- Covers a small 24 V circuit board on a moving ram, at a public stand.
- Datum: centre of the tray's floor, underside, z = 0.
- Tray: 53 x 67 mm, corner radius 4, floor 3 mm thick. Flush with its ends, 2 mm upstands reach z = 11.6 under the sockets, 14 mm wide at +y and 25.5 mm at -y.
- Board: 48 x 62 mm, top at z = 11.6, lying loose on four pillars at (±19.5, ±26.5), with a 3.2 mm hole over each. The pillars have pilot holes for 2.9 mm tapping screws, and the board must be held down there.
- Sockets on the board, 6.1 mm high, open at its edges: one 15 mm wide at the +y end, and three 7.5 mm wide at the -y end, at x = -9.5, 0 and 9.5.
- The cover must come off with the plugs left in.
- Light knocks only. Quantity: 5 a year.

The plugs stay in, so the end walls can't close round them. I cut a slot in each end wall, 15 mm wide at one end and 26.5 mm at the other, open at the bottom and reaching to the sockets' tops at z = 17.7. The hood then lifts straight off.

The board also needs holding down. Four wells, 8.4 mm across, reach from the roof to the board's top, so the same four screws fix hood and board. Each well is 9.4 mm deep with a 2 mm floor, which brings a short 9.5 mm tapping screw down to its pillar.

Printed in PA12, the wells, slots and 2 mm walls come in one piece without a mould. The outline matches the tray's. The skirt ends 0.5 mm above the tray's floor, so the wells seat on the board before the walls can touch.

CAD program (build123d, mm):

```python
"""Driver hood. Its four wells press the board onto the tray; its end walls are slotted, so it lifts off with the plugs in place."""

from build123d import *

CLEAR = {3: 3.4, 4: 4.5, 5: 5.5, 6: 6.6, 10: 11}
COUNTERBORE = {3: 6, 4: 8, 5: 9.5, 6: 11}
PLAY = 0.2  # added to the wells' radius, to their bore and to the depth of the slots' cut
BOARD_W = 48
BOARD_L = 62
BOARD_T = 1.6
BOARD_Z = 10
BOARD_HOLES = [(x, y) for x in (-19.5, 19.5) for y in (-26.5, 26.5)]
CASE_WALL = 2
CASE_GAP = 0.5
CASE_FLOOR = 3
CASE_H = 23
CASE_R = 4
CASE_BOSS_D = 8
CASE_W, CASE_L = BOARD_W + 2 * (CASE_WALL + CASE_GAP), BOARD_L + 2 * (CASE_WALL + CASE_GAP)
XH_PITCH = 2.5
XH_H = 6.1
OUTPUT_XS, SIGNAL_POLES = (-9.5, 0, 9.5), 5
UP, DOWN = (Align.CENTER, Align.CENTER, Align.MIN), (Align.CENTER, Align.CENTER, Align.MAX)


def hole(d, depth):
    Cylinder(d / 2, depth, align=DOWN, mode=Mode.SUBTRACT)


def socket_width(poles):
    return (poles + 1) * XH_PITCH


def case_windows():
    """Each end wall's side, and the width of its opening for the plugs."""
    return [(1, socket_width(SIGNAL_POLES)), (-1, OUTPUT_XS[-1] - OUTPUT_XS[0] + socket_width(2))]


board_top, skirt = BOARD_Z + BOARD_T, CASE_FLOOR + CASE_GAP
with BuildPart() as hood:
    with BuildSketch(Plane.XY.offset(skirt)):
        RectangleRounded(CASE_W, CASE_L, CASE_R)
    extrude(amount=CASE_H - skirt)
    chamfer(hood.faces().sort_by(Axis.Z)[-1].edges(), CASE_WALL / 2)
    with BuildSketch():
        RectangleRounded(CASE_W - 2 * CASE_WALL, CASE_L - 2 * CASE_WALL, CASE_R - CASE_WALL)
    extrude(amount=CASE_H - CASE_WALL, mode=Mode.SUBTRACT)
    with Locations(*[(x, y, CASE_H) for x, y in BOARD_HOLES]):
        Cylinder(CASE_BOSS_D / 2 + PLAY, CASE_H - board_top, align=DOWN)
        hole(COUNTERBORE[3] + PLAY, CASE_H - board_top - CASE_WALL)
        hole(CLEAR[3], CASE_H)
    for side, width in case_windows():
        with Locations((0, side * CASE_L / 2)):
            Box(width, 2 * (CASE_WALL + PLAY), board_top + XH_H, align=UP, mode=Mode.SUBTRACT)

result = hood.part
```
